A 9 kg battery pack sits on the flat roof of a lifter's pump box but overhangs the box's back by about 60 mm, and this part supports the overhang and anchors the pack. It is fixed to the steel back wall of the box, level with the roof, and receives two M6 studs that point down from the pack, 100 mm apart and 35 mm behind that wall, with wing nuts turned by hand from below. Allow for the pack's whole weight, doubled for jolts, at the studs, in outdoor use; 150 are needed a year.

An angle does the job: one face level with the roof, the other flat on the wall for welding. It is laser-cut from 2 mm DC01 and folded once, in the same sheet as a box of this kind.

The shelf is 160 mm long and reaches 60 mm back, under nearly the whole overhang. The other face hangs 40 mm down the wall, which gives the weld height to resist tipping.

Doubled, the pack weighs 180 N. At 35 mm from the wall that bends the fold with 6.3 N·m, and a strip 160 mm long and 2 mm thick takes it at about 60 MPa.

The two holes are 7 mm for M6, so the studs drop in easily. They lie far enough from the downward face for a wing nut to spin. No rib crosses the space below, as it would be in the way of the fingers.

CAD program (CadQuery, mm):

```python
"""Battery shelf, drawn upside down: the pack rests on the face at z = 0, and the box's back wall lies at y = SHELF_W / 2."""

import cadquery as cq

MAST_Y = 30
TUBE_D = 80
BOX_BAR_T = 8
BOX_T = 2
BOX_BACK = MAST_Y + TUBE_D / 2 + BOX_BAR_T + BOX_T
PACK_STUD_X = 50
PACK_STUD_Y = 115
SHELF_L, SHELF_W, SHELF_H = 160, 60, 40

back = SHELF_W / 2
stud_y = BOX_BACK + SHELF_W / 2 - PACK_STUD_Y

result = (
    cq.Workplane("YZ")
    .moveTo(-back, 0)
    .lineTo(back - 2 * BOX_T, 0)
    .tangentArcPoint((back, 2 * BOX_T), relative=False)
    .lineTo(back, SHELF_H)
    .lineTo(back - BOX_T, SHELF_H)
    .lineTo(back - BOX_T, 2 * BOX_T)
    .tangentArcPoint((back - 2 * BOX_T, BOX_T), relative=False)
    .lineTo(-back, BOX_T)
    .close()
    .extrude(SHELF_L / 2, both=True)
    .copyWorkplane(cq.Workplane("XY", origin=(0, 0, BOX_T)))
    .pushPoints([(-PACK_STUD_X, stud_y), (PACK_STUD_X, stud_y)])
    .hole(7)
)
```
